We need 1,500 rear shields a year for an IP65 servo motor; each holds the rear bearing, the encoder and two cable connectors. The datum is the seat on the housing, which has a 130 H7 bore and four M10 threads at ±42.3, ±61 mm. The 47 x 14 mm bearing starts 12 mm ahead of the seat, must slide endways on a spring and shim 2.7 mm high, and bears 434 N. Behind the seat, an encoder 48 mm across reaches to 33 mm and hangs on two M4 screws 62 mm apart, at 12.5 mm. The connectors stand 62 mm above the axis, 35 mm apart, centred 24 mm behind the seat, each on four M3 screws in a 19.8 mm square. Their leads come from the encoder, an M4 earth screw and two plugs on the seat side, 47 mm from the axis. The plugs sit 20.8° either side of the top, each on two M3 screws 25 mm apart, square to the radius. The encoder must be reachable from behind, and the shield may end at most 59 mm behind the seat.

One A356 casting combines bearing hub, encoder drum and connector block, so no joint between them needs sealing. Gravity die casting suits its thick and thin places and takes cores.

Two cored ways, 18 mm wide at the mouth and 32 mm deep, start behind the plugs. A 15 mm hole drilled down from each connector meets its way and breaks into the encoder's room, so every lead has a path.

The bearing bore is 47.02 mm, which lets the ring slide. Its hub has a wall of 5.5 mm, tied to the register by seven ribs. The drum is 95 mm across and ends 42 mm behind the seat. Its room is 75 mm wide and open at the back, with a ledge and four M3 threads for a cover.

The side ears are 11 mm thick, the upper and lower ones 5.5 mm. The M10 heads bear on 4.5 mm there. The register has an O-ring groove.

CAD program (FreeCAD, mm):

```python
"""Rear shield. z = 0 is its seat on the housing, and z points into the housing; y is up.

Sizes that end in _AT are counted from the face of the motor's front flange, 111 ahead of the seat.
"""

import math
import FreeCAD as App
import Part
from FreeCAD import Vector

FRAME = 142
FLANGE_T = 11.5
EDGE = 0.5  # chamfer on machined edges
LEAD_IN = 1  # chamfer where a seal or a bearing enters
PITCH = {3: 0.5, 4: 0.7}
DRILL_POINT = 140
RIBS = 8
POCKET_DRAFT = 3
CAST_DRAFT = 2
CAST_FILLET = 2.5
REGISTER_WALL = 5
HOUSING_L = 99.5
RECESS = 49  # from the middle to the walls of the corner recesses
RECESS_R = 6
CORNER_R = 1
TIE_X, TIE_Y = 42.3, 61
TIE_HOLE = 11
TIE_SEAT_D = 17
REAR_BORE = 130
REAR_AT = -FLANGE_T - HOUSING_L
GROOVE_DEPTH = 1.15
GROOVE_W = 2.1
GROOVE_FROM = 2.5  # from the seat face
SIDE_EAR_T = 11
TOP_EAR_T = 5.5
TIE_SEAT_T = 4.5
EAR_STOCK = 1.5  # milled off the side ears, flush with the housing
BAND = RECESS + RECESS_R  # half the height of the thick part
DRUM_D = 95
DRUM_L = 42
BLOCK_W = 64
BLOCK_TOP = 62
BLOCK_L = 37.5
REAR_REGISTER_L = 6.5
REAR_HUB_D = 58
REAR_RIB_W, REAR_RIB_H = 4, 5
SHAFT_HOLE = 20
ROOM_D = 75  # the encoder's room
ROOM_STEP = 12.5
ROOM_FLOOR_D, ROOM_FLOOR = 54, 8.5
WAY_D, WAY_Y, WAY_DEPTH = 18, 46, 32  # cored ways for the leads
DROP_D, DROP_DEPTH = 15, 36  # holes under the connectors
EARTH_R = 31
COVER_SEAT_D = 91
COVER_T = 4
COVER_CIRCLE = 82
CONNECTOR_AT = -135
CONNECTOR_APART = 35
FOOT_HOLES = 19.8
REAR_BEARING = (20, 47, 14, 28.6)
REAR_BEARING_AT = -99
SLIDE_PLAY = 0.02  # H7 round the rear bearing
WAVE_H = 2.2
SHIM_T = 0.5
SHIM_AT = REAR_BEARING_AT - REAR_BEARING[2] - WAVE_H - SHIM_T
SOCKET_R = 47
PLUG_HOLES = 25
SPRING_HOLES = 62
THREAD_DEPTH = 8.5
FOOT_THREAD_DEPTH = 6.5
ROOM_THREAD_DEPTH = 9

ORIGIN = Vector(0, 0, 0)
X_AXIS, Z_AXIS = Vector(1, 0, 0), Vector(0, 0, 1)
XY = App.Rotation()
XZ = App.Rotation(X_AXIS, 90)
YZ = App.Rotation(Vector(1, 1, 1), 120)


def tan(degrees):
    return math.tan(math.radians(degrees))


def polar(radius, degrees):
    return (radius * math.cos(math.radians(degrees)), radius * math.sin(math.radians(degrees)))


def turned(point, degrees):
    """A corner (x, y) or (x, y, radius), turned about the origin."""
    c, s = polar(1, degrees)
    return (point[0] * c - point[1] * s, point[0] * s + point[1] * c, *point[2:])


def outline(corners, plane=XY):
    """A face through corners (x, y), or (x, y, radius) where they are rounded."""
    points = [plane.multVec(Vector(c[0], c[1], 0)) for c in corners]
    bends = []
    for i, corner in enumerate(corners):
        point = points[i]
        if len(corner) == 2:
            bends.append([point])
            continue
        radius = corner[2]
        back = (points[i - 1] - point).normalize()
        ahead = (points[(i + 1) % len(points)] - point).normalize()
        inward = (back + ahead).normalize()
        half = back.getAngle(ahead) / 2
        reach = radius / math.tan(half)
        bends.append([point + back * reach, point + inward * (radius / math.sin(half) - radius), point + ahead * reach])
    edges = []
    for i, bend in enumerate(bends):
        if len(bend) == 3:
            edges.append(Part.Arc(*bend).toShape())
        edges.append(Part.LineSegment(bend[-1], bends[(i + 1) % len(bends)][0]).toShape())
    return Part.Face(Part.Wire(edges))


def section(corners):
    """Half the section of a round piece, from corners (radius, z)."""
    return outline(corners, XZ)


def drilled_depth(d, depth):
    """Full diameter under a thread of that depth."""
    return depth + 3 * PITCH[d]


def tapped_hole(d, depth):
    """What drill and tap take out of a blind hole, from z = 0 downward."""
    core, deep = (d - PITCH[d]) / 2, drilled_depth(d, depth)
    return section([(0, 0), (d / 2, 0), (d / 2, -depth), (core, -depth), (core, -deep), (0, -deep - core / tan(DRILL_POINT / 2))]).revolve(ORIGIN, Z_AXIS, 360)


def register(d, length):
    """Corners of a centring spigot with its O-ring groove, from the seat face at z = 0 to its end."""
    r = d / 2
    floor = r - GROOVE_DEPTH
    return [(r, 0), (r, GROOVE_FROM), (floor, GROOVE_FROM), (floor, GROOVE_FROM + GROOVE_W), (r, GROOVE_FROM + GROOVE_W), (r, length - EDGE), (r - EDGE, length)]


TIES = [(sx * TIE_X, sy * TIE_Y) for sx, sy in ((1, 1), (-1, 1), (-1, -1), (1, -1))]
COVER_SCREWS = [polar(COVER_CIRCLE / 2, 90 * k) for k in range(4)]
PLUG_ANGLES = [math.degrees(math.atan2(WAY_Y, way * CONNECTOR_APART / 2)) for way in (-1, 1)]  # thermistors, phases
PLUG_SCREWS = [turned((SOCKET_R, way * PLUG_HOLES / 2), angle) for angle in PLUG_ANGLES for way in (-1, 1)]
SPRING_SCREWS = [(0, SPRING_HOLES / 2), (0, -SPRING_HOLES / 2)]
CONNECTORS = [-CONNECTOR_APART / 2, CONNECTOR_APART / 2]  # signal, power
FOOT_SCREWS = [(sx * FOOT_HOLES / 2, sy * FOOT_HOLES / 2) for sx in (-1, 1) for sy in (-1, 1)]
CROSS = [turned(c, 90 * k) for k in range(4) for c in ((FRAME / 2, RECESS, CORNER_R), (RECESS, RECESS, RECESS_R), (RECESS, FRAME / 2, CORNER_R))]
REAR_HUB_H = REAR_BEARING_AT - REAR_AT
REAR_SEAT_FLOOR = SHIM_AT - REAR_AT
REAR_SEAT_R = (REAR_BEARING[1] + SLIDE_PLAY) / 2
REAR_REGISTER = register(REAR_BORE, REAR_REGISTER_L)
REAR_SEAT = [(REAR_SEAT_R + LEAD_IN, REAR_HUB_H), (REAR_SEAT_R, REAR_HUB_H - LEAD_IN), (REAR_SEAT_R, REAR_SEAT_FLOOR), (SHAFT_HOLE / 2, REAR_SEAT_FLOOR)]
COVER_SEAT = COVER_T - DRUM_L
ENCODER_ROOM = [(COVER_SEAT_D / 2, -DRUM_L), (COVER_SEAT_D / 2, COVER_SEAT), (ROOM_D / 2 + EDGE, COVER_SEAT), (ROOM_D / 2, COVER_SEAT + LEAD_IN * 1.5), (ROOM_D / 2, -ROOM_STEP),
                (ROOM_FLOOR_D / 2, -ROOM_STEP), (ROOM_FLOOR_D / 2, -ROOM_FLOOR), (SHAFT_HOLE / 2, -ROOM_FLOOR)]
REAR_WEB = [(REAR_BORE / 2 - REGISTER_WALL, REAR_REGISTER_L), (REAR_BORE / 2 - REGISTER_WALL - REAR_REGISTER_L * tan(POCKET_DRAFT), 0, 1),
            (REAR_HUB_D / 2 + REAR_HUB_H * tan(POCKET_DRAFT), 0, CAST_FILLET), (REAR_HUB_D / 2, REAR_HUB_H)]
CAST_CROSS = [(x + math.copysign(EAR_STOCK, x) * (abs(x) > BAND), y, r) for x, y, r in CROSS]
CONNECTOR_Z = CONNECTOR_AT - REAR_AT
PAD_SCREWS = [(x + dx, CONNECTOR_Z + dz) for x in CONNECTORS for dx, dz in FOOT_SCREWS]


def rear_skin():
    """The cast outside behind the seat face: ears, drum and connector block."""
    lean = tan(CAST_DRAFT)
    step = [(BAND + SIDE_EAR_T * lean, -TOP_EAR_T, 1), (BAND, -SIDE_EAR_T - TOP_EAR_T), (FRAME, -SIDE_EAR_T - TOP_EAR_T), (FRAME, -TOP_EAR_T)]
    block = [(BLOCK_W / 2 + BLOCK_L * lean, 0), (BLOCK_W / 2, -BLOCK_L, CORNER_R), (-BLOCK_W / 2, -BLOCK_L, CORNER_R), (-BLOCK_W / 2 - BLOCK_L * lean, 0)]
    connector_block = outline(block, XZ).extrude(Vector(0, BLOCK_TOP, 0))

    # the draft narrows the ears, so hollow corners grow and outer corners shrink
    inset = SIDE_EAR_T * lean
    narrow = [(x - math.copysign(inset, x), y - math.copysign(inset, y), r + inset if r == RECESS_R else r - inset) for x, y, r in CAST_CROSS]
    skin = Part.makeLoft([outline(CAST_CROSS).OuterWire, outline(narrow).OuterWire.translated(Vector(0, 0, -SIDE_EAR_T))], True, True)
    for way in (1, -1):
        profile = outline([(way * y, z, *r) for y, z, *r in step], YZ)
        skin = skin.cut(profile.extrude(Vector(2 * FRAME, 0, 0)).translated(Vector(-FRAME, 0, 0)))
    root = DRUM_D / 2 + (DRUM_L - SIDE_EAR_T) * lean
    drum = section([(0, -SIDE_EAR_T), (root + 2 * CAST_FILLET, -SIDE_EAR_T + 1), (root + 2 * CAST_FILLET, -SIDE_EAR_T), (root, -SIDE_EAR_T, CAST_FILLET),
                    (DRUM_D / 2, -DRUM_L, CORNER_R), (0, -DRUM_L)]).revolve(ORIGIN, Z_AXIS, 360)
    skin = skin.fuse(drum).removeSplitter()
    return skin.fuse(connector_block).removeSplitter()


def rear_ribs():
    """The ribs between bearing hub and register; at the top, where the plugs sit, the connector block stands in for one."""
    half, lean = REAR_RIB_W / 2, REAR_RIB_H * tan(POCKET_DRAFT)
    side = [(2 * REAR_RIB_W, -1), (2 * REAR_RIB_W, 0), (half + lean, 0, 1.5), (half, REAR_RIB_H, 1)]
    profile = outline([*side, *[(-x, z, *r) for x, z, *r in reversed(side)]], YZ)
    rib = profile.extrude(Vector((REAR_BORE - REAR_HUB_D) / 2 - REGISTER_WALL + 2, 0, 0)).translated(Vector(REAR_HUB_D / 2 - 1, 0, 0))
    return [rib.rotated(ORIGIN, Z_AXIS, 90 + 360 / RIBS * k) for k in range(1, RIBS)]


def lead_ways():
    """The two cored ways from the winding's room to the connectors."""
    way = section([(0, 0), (WAY_D / 2, 0), (WAY_D / 2 - WAY_DEPTH * tan(CAST_DRAFT), -WAY_DEPTH, CAST_FILLET), (0, -WAY_DEPTH)]).revolve(ORIGIN, Z_AXIS, 360)
    return [way.translated(Vector(x, WAY_Y, 0)) for x in CONNECTORS]


m3, m4, foot = tapped_hole(3, THREAD_DEPTH), tapped_hole(4, ROOM_THREAD_DEPTH), tapped_hole(3, FOOT_THREAD_DEPTH)
m3_up = m3.rotated(ORIGIN, X_AXIS, 180)
m4_up = m4.rotated(ORIGIN, X_AXIS, 180)
foot = foot.rotated(ORIGIN, X_AXIS, -90)

shield = rear_skin().common(Part.makeBox(FRAME, 2 * FRAME, 2 * FRAME, Vector(-FRAME / 2, -FRAME, -FRAME)))
hub = section([(0, -1), (REAR_REGISTER[0][0], -1), *REAR_REGISTER, *REAR_WEB, (0, REAR_HUB_H)]).revolve(ORIGIN, Z_AXIS, 360)
shield = shield.fuse(hub).removeSplitter()
shield = shield.fuse(rear_ribs()).removeSplitter()
shield = shield.cut(lead_ways())
shield = shield.cut(section([(0, REAR_HUB_H), *REAR_SEAT, *ENCODER_ROOM[::-1], (0, -DRUM_L)]).revolve(ORIGIN, Z_AXIS, 360))

holes = []
for x, y in TIES:
    holes.append(Part.makeCylinder(TIE_HOLE / 2, SIDE_EAR_T, Vector(x, y, -SIDE_EAR_T)))
    holes.append(Part.makeCylinder(TIE_SEAT_D / 2, SIDE_EAR_T, Vector(x, y, -TIE_SEAT_T - SIDE_EAR_T)))
holes += [m3_up.translated(Vector(x, y, COVER_SEAT)) for x, y in COVER_SCREWS]
holes += [m3.translated(Vector(x, y, 0)) for x, y in PLUG_SCREWS]
holes += [m4_up.translated(Vector(x, y, -ROOM_STEP)) for x, y in (*SPRING_SCREWS, (EARTH_R, 0))]
holes += [foot.translated(Vector(x, BLOCK_TOP, z)) for x, z in PAD_SCREWS]
holes += [Part.makeCylinder(DROP_D / 2, DROP_DEPTH, Vector(x, BLOCK_TOP, CONNECTOR_Z), Vector(0, -1, 0)) for x in CONNECTORS]
for hole in holes:
    shield = shield.cut(hole)

result = shield.removeSplitter()
Part.show(result)
```
